This part carries the nest in a small wooden bird box: 20 N at most, often wet. Taking depths from the front of the box, it lies between a door whose inner face shuts at 12 mm and a back wall at 86 mm. The side walls are 60 mm apart; their grain is upright, so they swell front to back by up to 2 %. Each has holes for two 3 mm screws, at depths 33.75 and 63.75, which reach 18 mm into this part at mid-thickness. The door has its hinges on the right and its latch on the left, and it stops against this part. Swelling or paint near the hinges must not hold the latch side open. Water has to get out. Quantity: 20,000 a year.

With all 20 N in a front corner, the nearest of the four screws takes 20 x 52 / 30 = 35 N, so strength is easy and wood movement decides the design. The piece is 12 mm pine with its grain front to back, across that of the walls. Glue would fight their swelling over the full depth. Screws alone, 30 mm apart, see only 0.6 mm.

The depth is 73.5 mm, which leaves 0.5 mm free at the back wall. The front edge is sawn 1 degree off square and falls back 1.05 mm toward the right, so the door touches at the latch side first.

Four 5 mm drains sit near the corners on a 44 x 52 mm grid, 7.5 mm clear of the screw pilots. The pilots are 2 mm across and 18.5 mm deep. The part is two crosscuts, one square and one at 1 degree, and one drilling jig.

The model, in FreeCAD:

```python
"""Floor. The origin is the middle of the underside, 48.75 mm behind the front of the box; y runs to the rear."""

from math import radians, tan
import FreeCAD as App
import Part
from FreeCAD import Vector

BOARD = 12
WIDTH = 84
DEPTH = 98
INNER_WIDTH = WIDTH - 2 * BOARD
BACK_Y = DEPTH - BOARD
FLOOR_GAP = 0.5
FLOOR_DEPTH = BACK_Y - FLOOR_GAP - BOARD
FLOOR_SKEW = 1  # degrees: the front edge stops the door at the latch and falls back toward the hinges
FLOOR_SCREW_Y = (-15, 15)  # from its middle
DRAIN_D, DRAIN_PITCH = 5, (44, 52)  # in the corners, clear of the screws
BODY_PILOT = (2, 18.5)

x, y = INNER_WIDTH / 2, FLOOR_DEPTH / 2
outline = Part.makePolygon([
    Vector(-x, -y, 0),
    Vector(x, INNER_WIDTH * tan(radians(FLOOR_SKEW)) - y, 0),
    Vector(x, y, 0),
    Vector(-x, y, 0),
    Vector(-x, -y, 0),
])
floor = Part.Face(outline).extrude(Vector(0, 0, BOARD))

holes = []
for i in (-1, 1):
    for j in (-1, 1):
        at = Vector(i * DRAIN_PITCH[0] / 2, j * DRAIN_PITCH[1] / 2, -1)
        holes.append(Part.makeCylinder(DRAIN_D / 2, BOARD + 2, at))
for side in (-1, 1):
    for at in FLOOR_SCREW_Y:
        holes.append(
            Part.makeCylinder(BODY_PILOT[0] / 2, BODY_PILOT[1], Vector(side * x, at, BOARD / 2), Vector(-side, 0, 0))
        )

result = floor.cut(holes)
Part.show(result)
```
